Under the folding seat of a walking frame, a short post props the plate that carries the seat's hinge.

- Datum: the post's rear face x 0, column's middle y 0, foot plate z 0; x backward.
- Plates close both ends, at z 0 and z 300; the lower has a 12 mm hole at x −15, y 0.
- Room on the foot plate: x −35 to 0, y ±36.
- Compression of 18.7 kN when a patient drops on the seat.
- A 30 mm rubber buffer strikes the rear face at z 100 with 2 kN. Two 3 mm gussets join that face at y ±17.8.
- A plastic cradle is fixed in front by M4 screws at y ±20, z 164.
- It is coated after assembly, so liquid must drain out.
- Yearly need: 60.

The rear face decides the section: it must be flat across both gussets and the buffer between them. A 30 × 60 × 2 box tube, set with its 60 mm side across, gives that face and stays inside the foot plate.

Strength is no issue. The wall's area is about 334 mm², so 18.7 kN makes 56 MPa, and 300 mm is far too short to buckle. I use S235, because it welds to plates and gussets, and saw it square to 300 mm so that the load passes through the ends.

Two 6 mm holes in the front wall take M4 rivet nuts for the cradle, since 2 mm of steel holds too little thread. Another 6 mm hole in the side, 14 mm above the foot, works with the plate's hole to vent and drain the closed tube during coating. It takes a rivet nut too, and a screw shuts it afterwards.

The part in FreeCAD (millimetres):

```python
"""Seat post. Its origin is the middle of the tube's foot, so the rear face, the brief's x 0, lies at x 15 here.
DECK, BULKHEAD_Z and CRADLE_Z are heights above the floor; the foot stands at MAST_LOW."""

import FreeCAD as App
import Part
from FreeCAD import Vector

PLATE_T, DECK = 10, 210
MAST_LOW = DECK + PLATE_T
BULKHEAD_Z = 520
SEAT_POST = (30, 60, 2, 4)
SEAT_POST_DRAIN = 14  # above the foot; a screw shuts it after coating
CRADLE_Z = 384
CRADLE_SCREW = 20
PLUS_X = Vector(1, 0, 0)
PLUS_Y = Vector(0, 1, 0)


def drill(shape, d, depth, way, points):
    """Holes from the points along a direction."""
    return shape.cut([Part.makeCylinder(d / 2, depth, Vector(*p), way) for p in points])


def rounded_bar(w, h, corner, length):
    bar = Part.makeBox(w, h, length, Vector(-w / 2, -h / 2, 0))
    return bar.makeFillet(corner, [e for e in bar.Edges if e.BoundBox.ZLength > length / 2])


def box_section(w, h, wall, corner, length):
    outer = rounded_bar(w, h, corner, length)
    return outer.cut(rounded_bar(w - 2 * wall, h - 2 * wall, corner - wall, length))


post = box_section(*SEAT_POST, BULKHEAD_Z - MAST_LOW)
post = drill(post, 6, 4, PLUS_X, [(-SEAT_POST[0] / 2, side * CRADLE_SCREW, CRADLE_Z - MAST_LOW) for side in (1, -1)])  # for M4 rivet nuts
post = drill(post, 6, 4, PLUS_Y, [(0, -SEAT_POST[1] / 2, SEAT_POST_DRAIN)])

result = post
Part.show(result)
```
